- Closes one end of a drone's cargo box and keeps cartons in. The crew must see the lashings through it.
- Datum: middle of the end wall, at the box's underside. The wall is 510 mm wide.
- It lies against the inside of an aluminium frame: a 40 mm post at each side and a rail 40 mm high at the bottom.
- The frame has 4.1 mm holes at x ±231, heights 200 and 490, and at x ±120, height 26.
- The floor's top is at height 12, and the pane should hold the floor down. Blocks in the upper corners begin at 522.
- Panes of the neighbouring walls may stand 250 mm from the middle.
- Outdoors, with temperature swings of 30 K; knocks from cartons.
- 40 a year.

It must be clear and survive a carton's corner, which points to polycarbonate rather than acrylic. A flat sheet of 1.5 mm, cut on a router, needs no tooling; a laser would char and yellow its edges.

The pane stands on the floor at height 12 and is 504 mm high, so it ends 6 mm under the corner blocks. It is 494 mm wide, which leaves at least 3 mm to a neighbouring pane on either side.

Heat decides the holes. Polycarbonate grows about 47 millionths per kelvin more than aluminium. Over the 462 mm between the outer rivets, 30 K make 0.65 mm. The holes are 5 mm for 4 mm rivets, so each allows 0.5 mm either way, and the pane can move sideways without cracking. In height it stands on the floor and grows only upward: over the 478 mm to the upper rivets, 30 K make 0.67 mm. The last 0.17 mm bows the thin sheet by a few millimetres, which polycarbonate bears. Such wide holes need a washer under each rivet's set end. The corners are rounded to 1.5 mm.

CAD program (CadQuery, mm):

```python
"""End pane, drawn lying flat: y is the height above the box's underside, and z the thickness."""

import cadquery as cq

BOX_X = 510
ANGLE_T = 3
FLOOR_T = 9
PANE_T, PANE_H, PANE_INSET = 1.5, 504, 8
PANE_RIVET_IN, POST_RIVETS_Z, RAIL_RIVET_Z = 24, (200, 490), 26
END_RIVETS = (-120, 120)
PANE_HOLE = 5


def pane_rivets(length, rail_rivets):
    return [(s * (length / 2 - PANE_RIVET_IN), z) for s in (1, -1) for z in POST_RIVETS_Z] + [(x, RAIL_RIVET_Z) for x in rail_rivets]


length = BOX_X
rail_rivets = END_RIVETS

result = (
    cq.Workplane("XY", origin=(0, ANGLE_T + FLOOR_T, 0))
    .box(length - 2 * PANE_INSET, PANE_H, PANE_T, centered=(True, False, False))
    .edges("|Z")
    .fillet(PANE_T)
    .faces(">Z")
    .workplane(origin=(0, 0, 0))
    .pushPoints(pane_rivets(length, rail_rivets))
    .hole(PANE_HOLE)
)
```
